Two of these stand on a vehicle's steel floor plate and hold the ends of the pin on which a sprung wheel arm rocks by up to 3.6 degrees each way. The pin is 15.96 mm in diameter and its axis lies 18 mm above the plate. The pair's inner faces are 40.6 mm apart, and the pin's grip leaves 8 mm for each. Between them turns the arm's eye, 36 mm wide and 16 mm in radius. A castor's bridge, 64 mm high, is welded to the floor 6 mm from one end of each. The wheel stands 57 mm to one side of the arm, so it twists the pair: one of them sees up to 1800 N in its own plane, and about 300 N sideways. The pin must pass through both without forcing after the frame is welded. Yearly need: 400.

At 18 mm of height this can be a flat plate on edge, so I laser-cut it from 8 mm S235 and weld it to the floor. The outline is a 17 mm radius about the pin, running straight down as a foot 34 mm wide. That leaves 8.9 mm of steel round the hole.

The loads are small for it. In its plane, 1800 N at 18 mm over a section modulus of 1541 mm3 gives 21 MPa at the foot. Sideways, 300 N gives 300 x 18 / 363 = 15 MPa. The pin presses on the hole with 1800 / (16 x 8) = 14 MPa.

The arm's eye turns 2 mm above the floor and 2.3 mm from each plate, where a 5 mm fillet would foul it. So each plate is welded with a 5 mm fillet along its outer face and across both ends, and gets no weld on its inner face. The castor's bridge would leave a torch only 6 mm at one end, so the plates are welded before that bridge is set. The fillet then ends 1 mm short of it, and a toe that runs wider is ground back. With a throat of 3.5 mm, that weld has a section modulus of 1626 mm3 in the plate's plane and 135 mm3 sideways. It sees 1800 x 18 / 1626 = 20 MPa and 300 x 18 / 135 = 40 MPa, which is little for a fillet in S235.

Welding pulls such plates out of line, so the pair is drilled and reamed together afterwards. The hole is 16.2 mm, which leaves the pin 0.24 mm to pass through both.

The part in CadQuery (millimetres):

```python
"""Pivot lug, drawn lying flat: the pin's axis is z, and the foot's underside, which stands on the floor plate, is at y = -18."""

import cadquery as cq

FLOOR_Z, FLOOR_T = 34, 8
FLOOR_TOP = FLOOR_Z + FLOOR_T
SWING_PIVOT_Z = 60
PIVOT_D = 16
LUG_T, LUG_R = 8, 17

foot = SWING_PIVOT_Z - FLOOR_TOP

result = (
    cq.Workplane("XY")
    .moveTo(-LUG_R, 0)
    .lineTo(-LUG_R, -foot)
    .lineTo(LUG_R, -foot)
    .lineTo(LUG_R, 0)
    .threePointArc((0, LUG_R), (-LUG_R, 0))
    .close()
    .extrude(LUG_T)
    .faces(">Z")
    .workplane(origin=(0, 0, LUG_T))
    .hole(PIVOT_D + 0.2)
)
```
